Datum: the motor body's rear face, on the shaft axis; mm.
- Closes the motor and carries the drive behind it (1.2 kg); IP54.
- Body: bore 69, four M4 threads at ±24 across, ±30 up. Their screws lie outside the bore's seal, so each has a sealing ring 7 x 1 under its head.
- Ball bearing: 32 outside, from 9 in front to 1 behind, 57 N radial, free to slide against a wave spring 1.5 high.
- Encoder: two M3 screws 46 apart, level with the axis, seat 9 behind.
- Drive housing: joint face 75 high, centred on the axis; sides curved to a radius of 170, 82 apart at their widest, 26.5 up. Side walls and floor 3, roof 3.5, front edge 7 behind. A 1.5 foam gasket is squeezed to 1.
- Its screws: two M3 from the front at ±36.5, 26.5 up; two M4 from the rear at ±15, 27 down, tips 11 behind.
- Leads: grommets for an 8.5 hole, 25.5 up in the middle, and a 5 hole, 18 across and 18.5 up. One M4 earth screw.
- 2,000 a year.

The rear face needs ribs, bosses and stops at many places, so I die-cast the shield in A380. The spigot and bearing seat are then turned in one chucking, which keeps the bearing true to the body's bore.

The plate is 6 mm thick. A 40 mm hub reaches 9.5 mm forward round the bearing, and its seat runs 1.5 mm past the bearing for the spring. The spigot carries an O-ring.

Behind, five low ribs fit inside the housing's walls, floor and roof with 0.25 mm of play, so they centre it and stop it turning. Shoulders 1 mm high beside them meet the housing and set the gasket's squeeze.

The two M4 screws end 11 mm behind the datum. Bosses that reach 18 mm give them 7 mm of thread, and the holes stay blind, so nothing leaks into the motor. The earth screw has a machined spot, masked from the paint.

The part in CadQuery (millimetres):

```python
"""Rear shield.

The origin lies on the motor body's rear face, 37.5 below the shaft axis; Y points to the rear, Z up.
BODY_END and REAR_BEARING_Y are measured from the motor's mounting face.
"""

import math
import cadquery as cq

FRAME = 75
AXIS_Z = FRAME / 2
LEAD_IN = 0.5
SPIGOT_L, SPIGOT_PLAY = 6, 0.04
GLAND_W = 2
GLAND_DEPTH = 1.15
CLEARANCE = {3: 3.4, 4: 4.5, 5: 5.5}
REAR_BEARING, REAR_BEARING_Y = (12, 32, 10), 131
WAVE_GAP = 1.5
BODY_END = 140
REAR_BORE = 69
SHIELD_SCREW_X, SHIELD_SCREW_Z = 24, 30
SHIELD_T, SHIELD_EDGE_R = 6, 1
HUB_D, HUB_L, SHIELD_HOLE_D, SPIGOT_BORE = 40, 9.5, 22, 62
ENCODER_PCD = 46
ENCODER_BOSS_H = 3
GROMMET_Z = 63
GROMMET_HOLE = 8.5
SENSOR_AT = (18, 56)
SENSOR_HOLE = 5
TIE_X, TIE_Z, TIE_BOSS_D, TIE_BOSS_H, TIE_THREAD_L = 15, 10.5, 9, 12, 9.5  # two long screws from the rear
LIP_H, LIP_T, LIP_PLAY = 4, 2, 0.25  # pilots the drive housing
STOP_W = 1  # of the housing's wall sits on the lips' shoulders, which limit the gasket's squeeze
LIP_Z0, LIP_Z1, LIP_L, TOP_LIP_X = 16, 52, 10, 13
SHIELD_BOND = (-13, 60)  # earth bond of the motor
SPOT_D, SPOT_DEPTH = 9, 0.3  # each earth screw has a machined seat that is masked from the paint
GASKET_GAP = 1
BARREL_X, BARREL_Z, BARREL_R = 41, 64, 170  # the sides are one arc, widest at this height
WALL = 3
MOUTH_Z = 71.5
FRONT_SCREW_X, FRONT_SCREW_Z = 36.5, 64
BOSS_D = 7
tan = lambda degrees: math.tan(math.radians(degrees))
corners = lambda x, y: [(i * x, j * y) for j in (1, -1) for i in (-1, 1)]
pair = lambda x, z: [(i * x, z) for i in (-1, 1)]


def rearward(y):
    """Workplane square to the shaft at y that faces the rear; it reads -x and z."""
    return cq.Workplane(cq.Plane(origin=(0, y, 0), xDir=(-1, 0, 0), normal=(0, 1, 0)))


def forward(y):
    """Workplane square to the shaft at y that faces the motor; it reads x and z."""
    return cq.Workplane("XZ", origin=(0, y, 0))


def turned(at, points):
    """A body of revolution that runs forward from a point, from its half section as (diameter, length)."""
    return (
        cq.Workplane("XY", origin=at)
        .polyline([(d / 2, -length) for d, length in points])
        .close()
        .revolve(360, (0, 0, 0), (0, 1, 0))
    )


def drilled(points, d, depth, y=SHIELD_T):
    """Holes that run forward from y."""
    return forward(y).pushPoints(points).circle(d / 2).extrude(depth)


def tapped(at, d, pitch, length):
    """A blind thread, with the tap drill three pitches deeper and its point."""
    core, deep = d - pitch, length + 3 * pitch
    return turned(at, [(0, 0), (d, 0), (d, length), (core, length), (core, deep), (0, deep + core / 2 / tan(70))])


def spigot_section(bore, z):
    """Half section of a spigot from its root at z to its nose, with the O-ring's groove."""
    d, g0 = bore - SPIGOT_PLAY, z + (SPIGOT_L - GLAND_W) / 2
    floor = bore - 2 * GLAND_DEPTH
    return [(d, z), (d, g0), (floor, g0), (floor, g0 + GLAND_W), (d, g0 + GLAND_W), (d, z + SPIGOT_L - LEAD_IN), (d - 2 * LEAD_IN, z + SPIGOT_L)]


def side(z, inset=0.0):
    """Half the width of the barrel at a height."""
    return BARREL_X - BARREL_R + math.sqrt((BARREL_R - inset) ** 2 - (z - BARREL_Z) ** 2)


def barrel(inset, z0, z1, r=0.0):
    """Section of the drive across the shaft, with a radius at its corners."""
    heights = (z0, (z0 + z1) / 2, z1)
    right = [(side(z, inset), z) for z in heights]
    left = [(-side(z, inset), z) for z in heights[::-1]]
    section = (
        cq.Sketch()
        .arc(*right)
        .segment(right[-1], left[0])
        .arc(*left)
        .segment(left[-1], right[0])
        .assemble()
    )
    return section.vertices().fillet(r).reset() if r else section


def lofted(y, length, start, end):
    """A straight loft to the rear between two sections."""
    return rearward(y).placeSketch(start, end.moved(cq.Location(cq.Vector(0, 0, length)))).loft(ruled=True)


def pads(points, length, width):
    """Rectangles with rounded corners."""
    return cq.Sketch().push(points).rect(length, width).reset().vertices().fillet(0.8).reset()


def shoulders():
    """Where the housing's walls, floor and roof sit on the shield."""
    plane = rearward(SHIELD_T)
    points = [(0, WALL + 2 - STOP_W), *pair(TOP_LIP_X, MOUTH_Z - 2 + STOP_W)]
    return (
        plane.placeSketch(barrel(WALL - STOP_W, LIP_Z0 - 1, LIP_Z1 + 1)).extrude(GASKET_GAP)
        .cut(rearward(SHIELD_T).placeSketch(barrel(WALL + LIP_T + 1, 0, FRAME)).extrude(GASKET_GAP))
        .union(rearward(SHIELD_T).placeSketch(pads(points, LIP_L + 2, 4)).extrude(GASKET_GAP))
    )


def shield_lips():
    """Five ribs that follow the housing's walls, floor and roof, and so pilot and clock it."""
    outer, lean = WALL + LIP_PLAY, LIP_H * tan(2)
    inner = outer + LIP_T + 0.3
    points = [(0, outer + LIP_T / 2), *pair(TOP_LIP_X, MOUTH_Z - LIP_PLAY - LIP_T / 2)]
    return (
        lofted(SHIELD_T, LIP_H, barrel(outer, LIP_Z0, LIP_Z1), barrel(outer + lean, LIP_Z0 + lean, LIP_Z1 - lean))
        .cut(lofted(SHIELD_T, LIP_H, barrel(inner, 0, FRAME), barrel(inner - lean, 0, FRAME)))
        .union(rearward(SHIELD_T).placeSketch(pads(points, LIP_L, LIP_T)).extrude(LIP_H, taper=2))
        .union(shoulders())
    )


def shield_plate():
    """The shield's plate with all that stands on its rear face."""
    lean = SHIELD_T * tan(1.8)
    return (
        lofted(0, SHIELD_T, barrel(lean, lean, FRAME - lean, SHIELD_EDGE_R), barrel(0, 0, FRAME, SHIELD_EDGE_R))
        .union(shield_lips())
        .union(rearward(SHIELD_T).pushPoints(pair(TIE_X, TIE_Z)).circle(TIE_BOSS_D / 2).extrude(TIE_BOSS_H, taper=2))
        .union(rearward(SHIELD_T).pushPoints(pair(ENCODER_PCD / 2, AXIS_Z)).circle((BOSS_D + 0.5) / 2).extrude(ENCODER_BOSS_H, taper=5))
    )


def make_rear_shield():
    seat = REAR_BEARING[1]
    floor = BODY_END - REAR_BEARING_Y - REAR_BEARING[2] - WAVE_GAP
    on_axis = (0, 0, AXIS_Z)
    shield = (
        shield_plate()
        .union(turned(on_axis, [*spigot_section(REAR_BORE, 0), (SPIGOT_BORE + 0.6, SPIGOT_L), (SPIGOT_BORE, 0)]))
        .union(forward(0).center(0, AXIS_Z).circle(HUB_D / 2).extrude(HUB_L, taper=2))
        .cut(turned(on_axis, [(0, HUB_L), (seat + 2 * LEAD_IN, HUB_L), (seat, HUB_L - LEAD_IN), (seat, floor), (SHIELD_HOLE_D, floor), (SHIELD_HOLE_D, -SHIELD_T), (0, -SHIELD_T)]))
        .cut(drilled([(x, AXIS_Z + z) for x, z in corners(SHIELD_SCREW_X, SHIELD_SCREW_Z)], CLEARANCE[4], SHIELD_T))
        .cut(drilled(pair(FRONT_SCREW_X, FRONT_SCREW_Z), CLEARANCE[3], SHIELD_T))
        .cut(drilled(pair(ENCODER_PCD / 2, AXIS_Z), 3, SHIELD_T + ENCODER_BOSS_H, SHIELD_T + ENCODER_BOSS_H))
    )
    for x, z in pair(TIE_X, TIE_Z):
        shield = shield.cut(tapped((x, SHIELD_T + TIE_BOSS_H, z), 4, 0.7, TIE_THREAD_L))
    return (
        shield
        .cut(drilled([(0, GROMMET_Z)], GROMMET_HOLE, SHIELD_T))
        .cut(drilled([SENSOR_AT], SENSOR_HOLE, SHIELD_T))
        .cut(drilled([SHIELD_BOND], 4, SHIELD_T))
        .cut(drilled([SHIELD_BOND], SPOT_D, SPOT_DEPTH))
    )


result = make_rear_shield()
```
